This is the top skin of the body of a 3 kg unmanned flying wing, which lands on its back under a parachute. Positions run from just ahead of the spinner's tip on the centre line, heights from the propeller shaft.

- Outer form: the body's given smooth surface, highest (+50 mm) about 210 mm aft.
- It meets the lower shell along the leading edge, at 49 mm aft where x = 34, 108 at 75, 164 at 120 and 209 at 166. They meet again at the trailing edge, 649 mm aft at the centre and 589 at x = 166.
- The wings start at x = ±166, with a 0.4 mm gap between skins.
- A nose ring backs the front edge from 49.5 mm aft.
- Frames support it, and foam pads within x = ±52 from 149 to 392.5 mm aft.
- Landing: 18 J at 3.5 m/s on hard ground.
- All access is from below or from the front.
- Mass: 130 g at most.
- Rain, sun, 0 to 40 °C.
- 100 a year.

The shell has to bend with the foam under it and spring back, so I want a tough sheet and not a stiff one. Polycarbonate suits that. It is vacuum-formed, which needs only one simple form for 100 a year, then routed to its outline and painted.

The thickness is 0.5 mm. About 0.174 m² of surface then weighs 0.174 × 0.5 × 1.2 = 0.104 kg, inside the limit even with paint. Frames and pads carry the load, so the sheet needs no ribs of its own.

The edges follow the leading and trailing edges, where the surface turns under. The shell therefore has no undercut and lifts off its form. At the sides it stops at x = ±165.8, which leaves half of the 0.4 mm gap to each wing. The front is cut straight across at 50 mm, over the nose ring. There are no openings, so no rain enters from above.

The model, in CadQuery:

```python
"""Upper shell. x runs to the left wing, y aft and z up; the propeller shaft lies at z = 86."""

import math
from functools import cache
import cadquery as cq

ROOT_X, TIP_X = 166, 713  # the two seams of a wing
NOSE_Y = 50  # front edge of the body shells
SEAM = 0.4
SKIN = 0.5
TOP, BOTTOM = 1, -1
STATIONS = [
    (0, 24, 649, 77, 90, 1),
    (34, 49, 643, 77.5, 90, 0.82),
    (75, 108, 623, 79.5, 90, 0.42),
    (120, 164, 601, 81.5, 90, 0.1),
    (166, 209, 589, 82.5, 90, 0),
    (220, 248, 591, 82, 89.5, 0),
    (280, 290.5, 605, 81.5, 89, 0),
]
TIP_STATION = (TIP_X, 600, 749, 77.5, 86, 0)
WING_SECTION = {TOP: (0.195, 0.265, 0.11, 0.095), BOTTOM: (0.115, 0.075, 0.13, 0.16)}  # reflexed, in chords
HULL_SECTION = {TOP: (0.235, 0.28, 0.13, 0.105), BOTTOM: (0.088, 0.14, 0.14, 0.15)}


@cache
def station_slopes(column):
    """Slopes of the smooth curve through one column of STATIONS: level at the centre line, running out into the straight wing."""
    rows = [*STATIONS, TIP_STATION]
    steps = [b[0] - a[0] for a, b in zip(rows, rows[1:])]
    rates = [(b[column] - a[column]) / step for a, b, step in zip(rows, rows[1:], steps)]
    slopes = [0, *rates[1:]]
    for _ in range(20):
        for i in range(1, len(slopes) - 1):
            left, right = steps[i - 1], steps[i]
            slopes[i] = (right * (3 * rates[i - 1] - slopes[i - 1]) + left * (3 * rates[i] - slopes[i + 1])) / (2 * (left + right))
    return slopes


@cache
def station(x):
    """Leading and trailing edge y, their z, and the hull's share at x."""
    x = abs(x)
    if x >= STATIONS[-1][0]:
        return [STATIONS[-1][c] + station_slopes(c)[-1] * (x - STATIONS[-1][0]) for c in range(1, 6)]
    i = max(k for k, row in enumerate(STATIONS) if row[0] <= x)
    a, b = STATIONS[i : i + 2]
    step = b[0] - a[0]
    t = (x - a[0]) / step
    return [a[c] + (b[c] - a[c]) * t * t * (3 - 2 * t) + step * t * (1 - t) * ((1 - t) * station_slopes(c)[i] - t * station_slopes(c)[i + 1]) for c in range(1, 6)]


def aerofoil(weights, s):
    """Height of one side of a section over its chord line, in chords, at the fraction s * s of the chord."""
    u = s * s
    return s * (1 - u) * sum(w * math.comb(3, i) * u**i * (1 - u) ** (3 - i) for i, w in enumerate(weights))


def skin_point(x, s, side, depth=0.0):
    """The point that lies depth under the skin, in the plane x. s runs from 0 at the leading edge to 1 at the trailing edge."""
    if depth:
        along = (skin_point(x, s + 1e-4, side) - skin_point(x, s - 1e-4, side)).normalized()
        inward = cq.Vector(0, along.z, -along.y) * side
        lean = (skin_point(x + 0.5, s, side) - skin_point(x - 0.5, s, side)).dot(inward)
        return skin_point(x, s, side) + inward * (depth * math.hypot(1, lean))
    lead, trail, lead_z, trail_z, hull = station(x)
    weights = [w + (h - w) * hull for w, h in zip(WING_SECTION[side], HULL_SECTION[side])]
    height = (trail - lead) * aerofoil(weights, s) + SKIN * s * s + 0.05
    return cq.Vector(x, lead + (trail - lead) * s * s, lead_z + (trail_z - lead_z) * s * s + side * height)


def spread(first, last, count):
    return [first + (last - first) * k / (count - 1) for k in range(count)]


def curve(points):
    return cq.Edge.makeSpline(points, parameters=list(range(len(points))))


def skin_curve(x, side, depth=0.0):
    return curve([skin_point(x, s, side, depth) for s in spread(0, 1, 21)])


def between(a, b):
    """The closed outline of two curves that run side by side."""
    return cq.Wire.assembleEdges([
        a,
        cq.Edge.makeLine(a.endPoint(), b.endPoint()),
        b,
        cq.Edge.makeLine(b.startPoint(), a.startPoint()),
    ])


def half_shell(xs, side):
    return cq.Solid.makeLoft([between(skin_curve(x, side), skin_curve(x, side, SKIN)) for x in xs])


BODY_SECTIONS = spread(SEAM / 2 - ROOT_X, ROOT_X - SEAM / 2, 29)

nose = cq.Workplane("XY", origin=(0, NOSE_Y / 2, 90)).box(120, NOSE_Y, 100)

result = cq.Workplane(obj=half_shell(BODY_SECTIONS, TOP)).cut(nose)
```
